If a guest spills a 200 ml cup at the doors of a delivery robot, the liquid runs down between the curved door leaves and the load space and must be led away from the computers below. This part catches it on a level 3 mm steel plate. From the doors' upright axis at the plate's top (mm), the liquid falls at radii of 203 to 220, within 45 degrees to each side of straight ahead. The leaves pass 18 above the plate. A hose with a 10.5 mm bore waits under an 11.5 mm hole, 127 to the right of the axis, as a guest facing the doors sees it, and 56 ahead of it. There is no load but the liquid, and 1,000 are needed a year.

The part is a shallow tray with a spout, so I mould it in ABS with 2 mm walls and hold it on the plate with tape.

The tray is an arc from radius 170 to 228, spanning 46 degrees to each side, so it lies under the whole fall line. At 16 mm high it passes 2 mm under the leaves. It holds about 215 ml, so a full cup fits even before any has drained.

The hose lies outside the arc, so a straight leg 24 mm wide leads back to it. There a spout of 11 mm, with a 7.6 mm bore, drops through the plate and stretches the hose as it is pushed on. Walls and spout are drafted, and the core forms the bore.

A level floor would keep the last 2 mm or so, about 35 ml, in the tray. So the floor falls by 4 mm from the arc's far end to the spout, about 1 in 100, with the rim left level. If the spout's edge still holds back 2 mm, that layer thins out to nothing about halfway along the arc, and only about 8 ml is left to dry. The floor stays 2 mm thick. The leg's end stands on the plate itself, and strips of foam tape, 1 to 4 mm thick, fill the room under the raised arc.

The model, in CadQuery:

```python
"""Sill gutter. The doors' axis stands at y = 20, and the plate's top lies at z = 345. Ahead is -y; +x is on the right of a guest facing the doors."""

import math
import cadquery as cq

DRAFT = math.tan(math.radians(1))
DRIVE_Z, DRIVE_T = 342, 3
DRIVE_TOP = DRIVE_Z + DRIVE_T
DOOR_Y = 20  # the leaves' shared axis
GUTTER_R, GUTTER_ARC, GUTTER_H, GUTTER_WALL = (170, 228), 46, 16, 2  # under the leaves, it holds a cup spilt at the doors
DRAIN_AT, DRAIN_LEG, DRAIN_D, DRAIN_BORE, DRAIN_L = (127, -36), (24, 112), 11, 7.6, 17  # a leg of the gutter reaches back to the hose
GUTTER_FALL = (0.012, 0.006)  # the floor's slope down toward +x and +y: 4 in all, from the arc's far end to the spout


def peg(end, way, d, length=90, taper=DRAFT):
    """A drafted round: d across at its end, and widening along way."""
    return cq.Workplane(
        obj=cq.Solid.makeCone(d / 2, d / 2 + taper * length, length, cq.Vector(*end), cq.Vector(*way))
    )


UP = (0, 0, 1)


def about_doors(radius, angle):
    """A spot at a radius from the doors' axis, at an angle from straight ahead toward +x."""
    return radius * math.sin(math.radians(angle)), DOOR_Y - radius * math.cos(math.radians(angle))


def arc_outline(plane, inset, narrowing=0):
    """The gutter's arc, with all four sides drawn in by narrowing."""
    inner, outer = GUTTER_R[0] + inset + narrowing, GUTTER_R[1] - inset - narrowing
    half = GUTTER_ARC - math.degrees(inset / GUTTER_R[0])
    inner_half = half - math.degrees(math.asin(narrowing / inner))
    outer_half = half - math.degrees(math.asin(narrowing / outer))
    return (
        plane.moveTo(*about_doors(outer, -outer_half))
        .threePointArc(about_doors(outer, 0), about_doors(outer, outer_half))
        .lineTo(*about_doors(inner, inner_half))
        .threePointArc(about_doors(inner, 0), about_doors(inner, -inner_half))
        .close()
    )


def gutter_body(inset):
    depth = GUTTER_H - inset
    narrowing = depth * math.tan(math.radians(2))
    top = cq.Workplane("XY", origin=(0, 0, DRIVE_TOP + GUTTER_H))
    arc = arc_outline(arc_outline(top, inset).workplane(offset=-depth), inset, narrowing).loft()
    width, length = DRAIN_LEG
    leg = (
        cq.Workplane("XY", origin=(DRAIN_AT[0], DRAIN_AT[1] + (width - length) / 2, DRIVE_TOP + GUTTER_H))
        .slot2D(length - 2 * inset, width - 2 * inset, 90)
        .workplane(offset=-depth)
        .slot2D(length - 2 * (inset + narrowing), width - 2 * (inset + narrowing), 90)
        .loft()
    )
    # floor and underside fall alike
    floor = cq.Plane(origin=(*DRAIN_AT, DRIVE_TOP + inset), xDir=(1, 0, -GUTTER_FALL[0]), normal=(*GUTTER_FALL, 1))
    above = cq.Workplane(floor).box(800, 800, 40, centered=(True, True, False))
    return arc.union(leg).intersect(above)


mouth = (*DRAIN_AT, DRIVE_TOP - DRAIN_L)
result = (
    gutter_body(0)
    .union(peg(mouth, UP, DRAIN_D - DRAIN_L * DRAFT, DRAIN_L + 1, DRAFT / 2))
    .cut(gutter_body(GUTTER_WALL))
    .cut(peg(mouth, UP, DRAIN_BORE, DRAIN_L + GUTTER_H, DRAFT / 2))
)
```
